At the end of each robot arm a tool is bolted on, and this part is the face it meets. The front takes tools to ISO 9409-1-50-4-M6, which centre in its recess. At the back, a gearhead's output ring, 32 mm across, stands 1.5 mm out of a fixed housing; it has six M3 threads on a 23 mm circle and gives up to 11 N m. The part turns with the ring and mustn't touch the housing. A plug for the tool's lead is pressed into the middle from the front: it needs an 8.5 mm bore and a 2 mm hole for its peg, 6.3 mm from the axis at 30° from the ISO dowel. The tool holds 5 kg at 106 mm from the face. Needed: 40 a year.

Tools are changed often, so the M6 threads and the dowel hole go into strong 7075. The part is turned from bar, and its holes are made in a jig.

It is a disc 10 mm thick and 78 across, wider than the standard's 63. A recess 1 mm deep at the back centres it on the output ring and leaves 0.5 mm of air to the housing. The front has the standard's 31.5 mm recess, 6 deep, four M6 threads on a 50 mm circle and the 6 mm dowel hole. The threads run right through, and a screw that reaches more than 10.5 mm in strikes the housing and can jam the axis. So a tool's screws may reach 10 mm in at most; the model notes this limit at the holes, and the fitting instructions must give it too. Blind threads would stop a long screw, but they would lose at least 3 mm of their 10 to the tap's run-out.

Between both recesses a 3 mm floor remains. Six countersunk M3 screws hold it to the ring, their heads flush so that the tool's spigot can seat. At 2 kN each and a friction of 0.15 they pass 21 N m, against the 11 that can come.

The model, in CadQuery:

```python
"""Tool flange."""

import math
import cadquery as cq

CLEARANCE = {2.5: 2.9, 3: 3.4, 4: 4.5, 5: 5.5, 6: 6.6, 8: 9, 10: 11, 16: 17.5}
SUNK_HEAD = 2.24  # times the thread, ISO 10642
LEAD_IN = 0.5
OUT_COUNT = 6
GEARHEAD_OUT, GEARHEAD_OUT_PCD, TOOL_BORE = 32, 23, 8.5
TOOL_PEG = (6.3, 30, 2)
FLANGE_D = 78
FLANGE_THICK = 10
ISO_PCD, ISO_RECESS, ISO_RECESS_DEPTH, ISO_DOWEL = 50, 31.5, 6, 6  # ISO 9409-1-50-4-M6


def polar(r, angle):
    return r * math.cos(math.radians(angle)), r * math.sin(math.radians(angle))


tool = (
    cq.Workplane("XY")
    .circle(FLANGE_D / 2)
    .extrude(FLANGE_THICK)
    .faces("<Z")
    .workplane()
    .hole(GEARHEAD_OUT, 1)
    .faces(">Z")
    .workplane()
    .hole(ISO_RECESS, ISO_RECESS_DEPTH)
    .faces(">Z")
    .edges()
    .chamfer(LEAD_IN)
)

tool = (
    tool.faces(">Z")
    .workplane(offset=-ISO_RECESS_DEPTH)
    .hole(TOOL_BORE)
    .faces(">Z")
    .workplane(offset=-ISO_RECESS_DEPTH)
    .polarArray(GEARHEAD_OUT_PCD / 2, 0, 360, OUT_COUNT)
    .cskHole(CLEARANCE[3], SUNK_HEAD * 3, 90)
)

tool = (
    tool.faces(">Z")
    .workplane()
    .polarArray(ISO_PCD / 2, 45, 360, 4)
    .hole(6)  # M6, right through: a tool's screws may reach 10 in at most, as the housing lies 0.5 behind
    .faces(">Z")
    .workplane()
    .pushPoints([(ISO_PCD / 2, 0)])
    .hole(ISO_DOWEL)
    .faces(">Z")
    .workplane()
    .pushPoints([polar(*TOOL_PEG[:2])])
    .hole(TOOL_PEG[2])  # clocks the tool plug
)

result = tool
```
